The left inner wing panel of a drone that weighs 17 kg with full payload needs its lower surface. Measure x from the aircraft's centre and y aft from the straight leading edge. The panel runs from x = 125 to 876, and its chord falls from 291 to 235 mm; the section is 12.5% thick with 2% camber. Ribs and a boom mounting support the surface every 128 mm or less, except ahead of and behind the mounting, where 273 mm is free; an 8 mm tube backs the leading edge. The mounting, 44 mm wide and centred at x = 526, comes through from y = 35 to 207. A round-ended locking seat of 37.6 x 11.6 mm, long way aft, lies at x = 152, y = 40, and an M3 latch screw at x = 861, y = 99. Wing loading reaches 850 Pa in a 4 g gust. Make 120 a year, for outdoor use.

The surface must be smooth outside, light and cheap to repeat 120 times. ABS sheet formed in a hollow tool takes its outer face from the tool, and one tool costs little. The edges and openings are then routed. Bare ABS turns brittle in sunlight, so the outside is painted.

At 0.7 mm the skin weighs about 140 g: 0.197 m² x 0.7 mm x 1.05 g/cm³, less the openings. It is bonded to the ribs, the nose tube and the upper skin. Its leading edge is bevelled to hold a bead of resin.

The boom opening is 44.2 mm wide, close to the mounting, and runs from y = 28 to 216 to leave room at both ends. Its 3.2 mm corners let a 6 mm cutter pass. The latch hole is 4.5 mm.

So thin a sheet may dish between ribs in a strong gust; that is to be tested.

The model, in CadQuery:

```python
"""Left inner bottom skin."""

import math
import cadquery as cq

BOND = 0.1
CENTRE_CHORD = 300
TRAILING_SWEEP = 4.25
WING_FOIL = (0.125, 0.02)
SKIN, SKIN_SEAM = 0.7, 0.05
LAND = SKIN + SKIN_SEAM  # half the thickness of the leading and trailing edges
ROOT_X, JOINT_X = 125, 876
LOCK_X = 152
LOCK_Y = 40
LOCK_SIZE = (12, 38)
LATCH_Y = 99
LATCH_PITCH = 30
BOOM_X = 526
BOOM_SLOT = (44.2, 28, 216)


def cos(angle):
    return math.cos(math.radians(angle))


def foil_point(foil, chord, s, side, inset=0):
    """(y, z) at the share s of the chord, on the upper (1) or lower (-1) side, so far under the outside."""
    def outside(s):
        half = 5 * foil[0] * (0.2969 * math.sqrt(s) - 0.126 * s - 0.3516 * s ** 2 + 0.2843 * s ** 3 - 0.1036 * s ** 4)
        return s * chord, chord * (4 * foil[1] * s * (1 - s) + side * half) + side * LAND

    (y, z), (y2, z2) = outside(s), outside(s + 1e-7)
    step = math.hypot(y2 - y, z2 - z)
    return (y if s == 1 else y + side * inset * (z2 - z) / step), z - side * inset * (y2 - y) / step


def foil_line(foil, chord, side, inset=0, last=1):
    return [foil_point(foil, chord, last * (1 - cos(90 * k / 14)) if k < 14 else last, side, inset) for k in range(15)]


def wing_chord(x):
    return CENTRE_CHORD - x * math.tan(math.radians(TRAILING_SWEEP))


def skin_section(x, side):
    outside, inside = (foil_line(WING_FOIL, wing_chord(x), side, depth) for depth in (0, SKIN))
    knots = list(range(len(outside)))
    return (
        cq.Workplane("YZ", origin=(x, 0, 0))
        .spline(outside, parameters=knots)
        .lineTo(*inside[-1])
        .spline(inside[::-1], parameters=knots)
        .lineTo(SKIN, side * SKIN_SEAM)  # bevelled for the bead of resin
        .close()
        .val()
    )


side = -1

first, last = ROOT_X + BOND, JOINT_X - BOND
skin = cq.Workplane(obj=cq.Solid.makeLoft([skin_section(x, side) for x in (first, last)], True))

latch_hole = (
    cq.Workplane("XY")
    .center(JOINT_X - LATCH_PITCH / 2, LATCH_Y)
    .circle(2.25)
    .extrude(40, both=True)
)
boom_slot = (
    cq.Workplane("XY")
    .center(BOOM_X, (BOOM_SLOT[1] + BOOM_SLOT[2]) / 2)
    .rect(BOOM_SLOT[0], BOOM_SLOT[2] - BOOM_SLOT[1])
    .extrude(40, both=True)
    .edges("|Z")
    .fillet(3.2)
)
lock_slot = (
    cq.Workplane("XY")
    .center(LOCK_X, LOCK_Y)
    .slot2D(LOCK_SIZE[1], LOCK_SIZE[0], 90)
    .extrude(40, both=True)
)

result = skin.cut(latch_hole).cut(boom_slot).cut(lock_slot)
```
